Two robot arms stand on a level deck plate. This part ties the plate's rear edge to the frame, so that the arms can't tip it forward. Datum: the plate's top face, and the front face of two uprights behind it.

- Plate: M6 threads 20 mm ahead of the uprights' face, at y = ±110.
- Uprights: M6 threads 22 mm above the plate, at y = ±110.
- The plate is also held at its sides, 68 mm ahead of the uprights' face.
- At peak the two shoulder drives turn the plate with 2 × 84 = 168 Nm.
- Keys come from above and from the front.
- Indoors, hidden behind the arms. 500 a year.

Screws into a level plate and into upright posts call for an angle, and a standard one will do: 35 × 35 × 4 mm in 6061-T6, sawn to 260 mm and drilled. No tool, no bending.

If the side fixings act only as a hinge, the tie's screws in the plate, 48 mm behind them, hold 168 / 0.048 = 3.5 kN, or 1.75 kN each. That bends the level leg over the 16 mm from its root to the screw: 28 Nm. Even if only 60 mm of the leg's length works, the stress is 28,000 / (60 × 4² / 6) = 175 MPa, below the yield of about 240.

One long angle also joins the two uprights, where two short brackets would not, and needs no aligning. Its four holes are 6.6 mm, which lets plate and uprights find their places before the screws are tightened. With 35 mm legs there is room for screw heads and keys.

The part in build123d (millimetres):

```python
"""Deck tie."""

from build123d import *

def both(*points):
    """The points and their mirror images across x."""
    return [(x, s * y) for x, y in points for s in (1, -1)]


PLAN, SIDE, FRONT = Plane.XY, Plane.XZ, Plane.YZ  # depths on SIDE count toward -y
CUT = Mode.SUBTRACT
CLEAR = {3: 3.4, 4: 4.5, 5: 5.5, 6: 6.6, 10: 10.5}
TIE_HOLES = both((-158, 110))


def outline(points, r=0, plane=PLAN):
    """A polygon with corners of radius r, or of the radius that a point gives as its third number."""
    with BuildSketch(plane) as sketch:
        with BuildLine():
            Polyline(*[p[:2] for p in points], close=True)
        make_face()
        for x, y, radius in [(*p, r)[:3] for p in points]:
            if radius:
                fillet(sketch.vertices().sort_by_distance((x, y, 0))[0], radius)
    return sketch.sketch


def prism(points, z0, z1, r=0, plane=PLAN, mode=Mode.ADD):
    """Extrudes a polygon from z0 to z1 above the plane."""
    return extrude(outline(points, r, plane.offset(z0)), z1 - z0, dir=plane.z_dir, mode=mode)


def boss(d, z0, z1, at=((0, 0),), plane=PLAN, mode=Mode.ADD):
    """Cylinders from z0 to z1 above the plane."""
    with Locations(*[plane.location * Pos(x, y, (z0 + z1) / 2) for x, y in at]):
        return Cylinder(d / 2, abs(z1 - z0), mode=mode)


def holes(d, z0, z1, at=((0, 0),), plane=PLAN):
    boss(d, z0, z1, at, plane, CUT)


with BuildPart() as p:
    prism([(0, 0), (35, 0), (35, 4), (4, 4), (4, 35), (0, 35)], -130, 130, plane=SIDE)
    holes(CLEAR[6], 0, 4, both((20, TIE_HOLES[0][1])))
    holes(CLEAR[6], 0, 4, [(y, 22) for _, y in TIE_HOLES], FRONT)

result = p.part
```
